Design the outer side member of a tractor's rear hitch. It stands out from an upright steel mounting plate and holds three pins on each side of the tractor. Positions are (rearward from the plate's face, up from its lower edge), in mm. The plate is 1060 high.

- Lower link pin, 40 mm, at (65, 60): about 35 kN in any direction.
- Lift cylinder's foot pin, 40 mm, at (135, 380): 123 kN downward.
- Lift shaft's pivot pin, 55 mm, at (70, 1125): 140 kN upward. Its flange takes four M12 screws on a 90 circle.
- An inner member shares the two lower pins, 47 mm away. The pivot pin is held on this side only, and the arm on it runs in the middle of that gap.
- Mud, washing, shock from implements.
- Needed: 20 a year, for both sides.

All three pins are parallel and the load runs in one plane, so a flat plate does the job: S355, 40 mm thick, plasma cut and welded along the mounting plate. The pin holes are reamed in line after welding, because welding moves them.

The outline has metal only where a pin needs it. Between the cylinder's foot and the pivot it narrows to a 55 mm strip that lies on its weld. At the foot the root is 155 mm deep: 123 kN × 75 mm gives 58 MPa. Pressure in that hole is 123,000/(40 × 40) = 77 MPa.

The M12 threads go right through, so one plate serves left and right.

The tight spot is the top, which stands 140 mm above the mounting plate, and it sets the thickness. On a 30 mm plate the pivot load would act 38.5 mm to one side, so 140 kN would bend it sideways with 5.4 kN m, about 260 MPa just above the weld. Through the two lower screw holes only 121 mm of width is left: 297 MPa from bending and 39 MPa from the pull would make 336 MPa, and S355 of this thickness yields at 345 MPa. That leaves nothing for shocks. At 40 mm the load acts 43.5 mm to one side and bends the plate with 6.1 kN m: 189 MPa from bending and 29 MPa from the pull make 218 MPa at the same place. That still needs a load test.

The plate's inner face stays where a 30 mm plate would have it, so the extra 10 mm lies on the outer side. Two things are asked of the neighbours' designers: all three pins 10 mm longer, and the mounting plate 10 mm wider on each side, or only 6.5 mm of it is left for the outer weld.

CAD program (build123d, mm):

```python
"""Outer cheek. x runs forward and y up; the mounting plate's face is x = -340 and its lower edge y = 580."""

import math
from build123d import *

HOUSING_BACK = -300
PLATE = 40  # the pivot's sideways pull would bring 30 close to yielding at the lower screw holes
PIVOT_D = 55
PIVOT_PCD = 90
BACK_T = 40
BACK_X = HOUSING_BACK - BACK_T
LINK_PIVOT = (-405, 640)
ROCKSHAFT = (-410, 1705)
RAM_FOOT = (-475, 960)
CUT = Mode.SUBTRACT


def level(z):
    """A horizontal plane: (u, v) is (x, y)."""
    return Plane.XY.offset(z)


def facing(origin, normal, x_dir=None):
    return Plane(origin, x_dir, normal) if x_dir else Plane(origin, z_dir=normal)


def polar(radius, angle, centre=(0, 0)):
    return centre[0] + radius * math.cos(math.radians(angle)), centre[1] + radius * math.sin(math.radians(angle))


def circle_of(count, diameter, start=0):
    return [polar(diameter / 2, start + 360 * k / count) for k in range(count)]


def path_edges(corners, closed):
    """Lines through corners, with tangent arcs where a corner has a radius."""
    points, runs = [Vector(*c[:2]) for c in corners], []
    for k, (corner, p) in enumerate(zip(corners, points)):
        if len(corner) > 2 and corner[2]:
            a, b = (points[k - 1] - p).normalized(), (points[(k + 1) % len(points)] - p).normalized()
            half, r = math.radians(a.get_angle(b)) / 2, corner[2]
            runs.append((p + a * r / math.tan(half), p + (a + b).normalized() * (r / math.sin(half) - r), p + b * r / math.tan(half)))
        else:
            runs.append((p,))
    edges = []
    for k, run in enumerate(runs):
        if len(run) == 3:
            edges.append(Edge.make_three_point_arc(*run))
        following = (k + 1) % len(runs)
        straight = runs[following][0] - run[-1]
        if (closed or following) and straight.length > 1e-6:
            assert straight.dot(points[following] - points[k]) > 0, f"radii overlap after {corners[k]}"
            edges.append(Edge.make_line(run[-1], runs[following][0]))
    return edges


def outline(corners, plane=Plane.XY):
    """The face inside an outline, on a plane."""
    turning = sum(a[0] * b[1] - a[1] * b[0] for a, b in zip(corners, corners[1:] + corners[:1]))
    return plane * Face(Wire(path_edges(corners if turning > 0 else corners[::-1], True)))


def prism(corners, plane, amount, mode=Mode.ADD, **options):
    extrude(outline(corners, plane), amount, mode=mode, **options)


def holes(d, plane, spots, depth, mode=CUT):
    """Round holes that go down from a plane."""
    add([Solid.make_cylinder(d / 2, depth, facing(plane.from_local_coords((*spot, -depth)), plane.z_dir, plane.x_dir)) for spot in spots], mode=mode)


def plate(corners, thickness, *bores):
    """A flat piece on z = 0, with through holes as (diameter, spots)."""
    with BuildPart() as flat:
        prism(corners, Plane.XY, thickness)
        for d, spots in bores:
            holes(d, level(thickness), spots, thickness)
    return flat.part


def pivot_holes(at):
    return (PIVOT_D, [at]), (12, [(at[0] + u, at[1] + v) for u, v in circle_of(4, PIVOT_PCD, 45)])


def cheek_foot():
    return [(BACK_X, 1015), (BACK_X, LINK_PIVOT[1] - 60), (-470, LINK_PIVOT[1] - 60, 55), (-470, 700, 40), (-400, 770, 60), (-400, 860, 60), (RAM_FOOT[0] - 55, 905, 40), (RAM_FOOT[0] - 55, 1015, 50)]


top = ROCKSHAFT[1] + 75

result = plate([*cheek_foot()[1:], (-395, 1015, 30), (-395, 1560, 60), (ROCKSHAFT[0] - 75, 1640, 60), (ROCKSHAFT[0] - 75, top, 65), (BACK_X, top, 65)], PLATE, (40, [LINK_PIVOT, RAM_FOOT]), *pivot_holes(ROCKSHAFT))
```
